A multirotor's flight controller floats on four rubber balls, and this part is the fixed side they hang on to.

Take the datum at the centre of the electronics stack, x across, y along. Four M3 studs stand at x = ±34, y = ±46. The part rests on 5 mm high hexagon spacers round them, 5.5 mm across flats, and pillars of the same section clamp it from above. The balls sit at x = ±28, y = ±60. Each has a groove 6.5 mm in diameter and 2 mm wide, and a lip that stands 1.6 mm out below.

The floating side weighs about 60 g. In a hard landing it pulls with some 14 N in all. Leads should be able to pass through the middle. We build 100 craft a year, one part each, for dry weather.

Everything here lies in one plane, so I mill the part flat from 2 mm ABS sheet. That thickness fills the balls' grooves exactly, and at 100 a year there is no mould to pay for. It must not go on a laser: ABS melts at the edges there and gives off toxic fumes, hydrogen cyanide among them. A 2 mm cutter enters every hole and leaves 1 mm radii in the corners where the ears meet the frame, which do no harm.

It is a frame of 62 × 126 mm with a 40 × 98 mm window for leads, which leaves sides 11 mm wide and ends 14 mm wide. The balls' holes are 6.5 mm, each inside a rounded ear of 7.5 mm radius, so at least 4.2 mm of sheet surrounds them when a ball is pulled through. Smaller ears of 5.5 mm radius surround the 3.4 mm stud holes and cover the spacers' full hexagon.

The balls' lips hang 1.6 mm below the sheet. The 5 mm spacers leave them 3.4 mm of air.

CAD program (build123d, mm):

```python
"""Damper base."""

from build123d import *

SIDES = (1, -1)
M3_CLEAR = 3.4
STACK_HOLES = [(s * 34, t * 46) for s in SIDES for t in SIDES]
MOUNT_T = 2
DAMPERS = [(s * 28, t * 60) for s in SIDES for t in SIDES]
DAMPER_NECK = 6.5
EAR_R = 7.5
MOUNT_FRAME = (62, 126)
MOUNT_WINDOW = (40, 98)

with BuildPart() as base:
    with BuildSketch() as plan:
        RectangleRounded(*MOUNT_FRAME, EAR_R)
        with Locations(*DAMPERS):
            Circle(EAR_R)
        with Locations(*STACK_HOLES):
            Circle(EAR_R - 2)
        RectangleRounded(*MOUNT_WINDOW, EAR_R, mode=Mode.SUBTRACT)
        with Locations(*DAMPERS):
            Circle(DAMPER_NECK / 2, mode=Mode.SUBTRACT)
        with Locations(*STACK_HOLES):
            Circle(M3_CLEAR / 2, mode=Mode.SUBTRACT)
    extrude(amount=MOUNT_T)

result = base.part
```
